A swinging lever feeds terminal strip into a crimping applicator. This part connects the feed pawl to the lever and lets the operator shift the pawl to set where each terminal stops.

Datum: the axis of an M5 clamp screw in the lever's flat side face.
- Adjustment along the feed: at least 2.5 mm each way, then locked by the clamp screw.
- The lever has a straight ledge 20.5 mm above the datum, facing down, to guide the part.
- An M4 adjusting screw runs along the feed, 13.5 mm above the datum and 4.5 mm out from the lever's face. It is held endwise by a collar, 12 mm in diameter, that starts 10 mm behind the datum.
- The pawl is 3.5 mm thick, its middle plane 6 mm out from the face. It swings on a 4 mm hardened pin, 16 mm long, 14.5 mm below the datum.
- Load: about 15 N along the feed, 23 mm below the pin, up to 120 times a minute.
- Build rate 600 a year.

Loads are small, so C45 bar, milled and blackened, is ample. The block is 16 mm thick, 24 mm long and 41 mm high.

Its top edge runs 0.1 mm under the lever's ledge, which stops the block turning with the clamp screw as this is tightened. The edge never reaches behind the screw, so the opposite turn, to which the feed load tends, is left to the clamp. As the pawl swings freely, the load reaches the block at the pin: 15 N at 14.5 mm is 0.22 N m, while an M5 screw tightened to 5 N m (about 5 kN) holds some 2 N m at a friction of 0.1 and a radius of 4 mm. The clamp screw passes through a slot 5.5 mm wide and 11 mm long, which allows 3 mm each way and acts as the end stop.

The upper rear corner is cut away to leave a lug 12 mm long for the M4 thread. This keeps the block clear of the adjusting screw's collar: at the rear end of travel 10 mm still lies between collar and lug, and the step below passes 1 mm under the collar.

A fork 4 mm wide, open at the bottom, holds the pawl with 0.25 mm on each side. The pin is pressed into both cheeks through a 3.98 mm bore and is as long as the block is thick, so it ends flush and the pawl turns on a hard surface. All holes run square to a face, which keeps the set-ups few.

The model, in build123d:

```python
"""Pawl holder.

The origin lies on the lever's pivot axis, in the pawl's middle plane; x runs out from the lever's face, y rearward along the feed, z up.
The brief's datum, the clamp screw's axis in that face, is at x = -6, y = 5, z = -83.5.
"""

from build123d import *

PRESS = 0.02
CLEAR = {3: 3.4, 4: 4.5, 5: 5.5, 6: 6.6}
HUB_X = -6
PAD_Z = (-63, -10.5)
HOLDER_X, HOLDER_Y, HOLDER_Z, FORK_Z, FORK_W = (HUB_X, 10), (-10, 14), (-104, PAD_Z[0] - 0.1), -90, 4
CLAMP_AT, PAWL_AT, PIN_D, ADJUST = (5, -83.5), (5, -98), 4, 3
FEED_AT = (-1.5, -70)
LUG_END = 2
Y = Vector(0, 1, 0)
UP = (Align.CENTER, Align.CENTER, Align.MIN)
CUT = Mode.SUBTRACT


def outline(*corners, mode=Mode.ADD):
    """A polygon in the open sketch; a third number rounds that corner."""
    Polygon(*[c[:2] for c in corners], align=None, mode=mode)
    for u, v, r in (c for c in corners if len(c) == 3):
        fillet(vertices().sort_by_distance((u, v, 0))[0], r)


def block(x, y, z, mode=Mode.ADD):
    with Locations((x[0], y[0], z[0])):
        Box(x[1] - x[0], y[1] - y[0], z[1] - z[0], align=Align.MIN, mode=mode)


def both(half):
    return -half, half


def bore(places, way, d, depth):
    with Locations(*[Plane(p, z_dir=way) for p in places]):
        Cylinder(d / 2, depth, align=UP, mode=CUT)


(x0, x1), (y0, y1), (z0, z1), step = HOLDER_X, HOLDER_Y, HOLDER_Z, FEED_AT[1] - 7
with BuildPart() as p:
    with BuildSketch(Plane.YZ.offset(x0)):
        outline((y0, z0, 3), (y1, z0, 3), (y1, step), (LUG_END, step, 3.2), (LUG_END, z1), (y0, z1))
        with Locations(CLAMP_AT):
            SlotCenterToCenter(2 * ADJUST - 0.5, CLEAR[5], mode=CUT)
        with Locations(PAWL_AT):
            Circle((PIN_D - PRESS) / 2, mode=CUT)
    extrude(amount=x1 - x0)
    block(both(FORK_W / 2), HOLDER_Y, (z0, FORK_Z), CUT)
    bore([(FEED_AT[0], y0, FEED_AT[1])], Y, 4, LUG_END - y0)

result = p.part
```
